Design the sloping front panel of a toy racing car. It covers spare wire and ties two upright plates together; children may lift the 150 g car by it.

Zero: midway between its screws, on the underside; x runs forward, down a 24.5-degree slope.

- The uprights are 2.5 mm thick, centred at y ±21.4. Their edges carry the panel from x −9 to 4.7, with slits at x 0 for 2.3 × 7 screws from above.
- At x 4.7 each upright steps up by 2.5 mm and continues forward, so from there only the 40.3 mm between them is free.
- The deck lies 10 mm below zero; the slope meets it at x 24.
- Front wheels, 35 mm across, turn outside y ±27.9. Their axle is 2 mm behind zero, measured level, and 16 mm below it.
- Other uprights begin at x −36.

It lives indoors. Quantity: 50,000 a year.

One flat sheet covers the slope, so I laser-cut it from 2.5 mm plywood, which also matches the height of the steps.

The front narrows to a tongue 40 mm wide that slips between the uprights with 0.15 mm a side. Where it narrows, two shoulders at x 4.6 stand 0.1 mm from the steps. They back up the screws, in their 2.4 mm holes, against a push down the slope. The tongue ends at x 22.6, where its underside is still 0.6 mm above the deck.

Behind the screws the panel widens to 70 mm. The wide part starts far enough back to pass above the wheels with more than 3 mm to spare.

Five windows lighten it: a kite on the middle line and two on each side. They leave wood around both screws, where lifting loads enter.

The part in FreeCAD (millimetres):

```python
"""Nose."""

import math

import FreeCAD as App
import Part
from FreeCAD import Vector

PLY = 2.5
FIT = 0.1  # gap between each shoulder and the step it faces; PLY is set to each lot of sheet as measured
SIDE_Y = 21.4  # middle of each side plate
CLEAR_D = 2.4
POINT_R = 0.2  # at the sharp corners of windows
BEAM = 35
NOSE_SHOULDER = 4.7  # the nose butts against a step here
NOSE_TONGUE = SIDE_Y - PLY / 2 - 0.15
NOSE_HALF = [(-25.5, 0), (-33.3, BEAM), (-16.3, BEAM), (-7.2, 24.7), (2.5, 24.7), (NOSE_SHOULDER - FIT, 22.6), (NOSE_SHOULDER - FIT, NOSE_TONGUE),
             (18.6, NOSE_TONGUE), (22.6, 16), (22.6, 0)]
NOSE_KITE = [(-19.7, 0), (-16, 3.7), (-1.3, 0)]
NOSE_SIDE_WINDOWS = [[(-27.5, 31), (-18.7, 31), (-13, 24.2), (-25.5, 24.2)],
                     [(-11.5, 22.5), (-4, 15.3), (22, 9.5), (-4, 12.2)]]


def whole(half):
    """A left half that starts and ends on the middle line, with its right half; an edge that crosses that line squarely stays one edge."""
    points = half + [(x, -y) for x, y in half[-2:0:-1]]
    return [p for k, p in enumerate(points) if p[1] or points[k - 1][0] != p[0]]


def both(window):
    """A window on the left, and its twin on the right."""
    return [window, [(x, -y) for x, y in window]]


def windows(outlines):
    """Angular openings, with their needle points rounded."""
    openings = []
    for points in outlines:
        corners = []  # each as the points along its rounding, or the sharp point alone
        for k, p in enumerate(points):
            corner = Vector(*p)
            back = (Vector(*points[k - 1]) - corner).normalize()
            ahead = (Vector(*points[(k + 1) % len(points)]) - corner).normalize()
            angle = back.getAngle(ahead)
            if math.degrees(angle) < 40:
                length = POINT_R / math.tan(angle / 2)
                middle = corner + (back + ahead).normalize() * (POINT_R / math.sin(angle / 2) - POINT_R)
                corners.append([corner + back * length, middle, corner + ahead * length])
            else:
                corners.append([corner])
        edges = []
        for k, corner in enumerate(corners):
            edges.append(Part.LineSegment(corners[k - 1][-1], corner[0]).toShape())
            if len(corner) == 3:
                edges.append(Part.Arc(*corner).toShape())
        openings.append(Part.Face(Part.Wire(edges)).extrude(Vector(0, 0, PLY)))
    return openings


outline = [Vector(*p) for p in whole(NOSE_HALF)]
nose = Part.Face(Part.makePolygon(outline + outline[:1])).extrude(Vector(0, 0, PLY))
nose = nose.cut(windows([whole(NOSE_KITE)] + [twin for window in NOSE_SIDE_WINDOWS for twin in both(window)]))
nose = nose.cut([Part.makeCylinder(CLEAR_D / 2, PLY, Vector(0, y, 0)) for y in (-SIDE_Y, SIDE_Y)])

result = nose
Part.show(result)
```
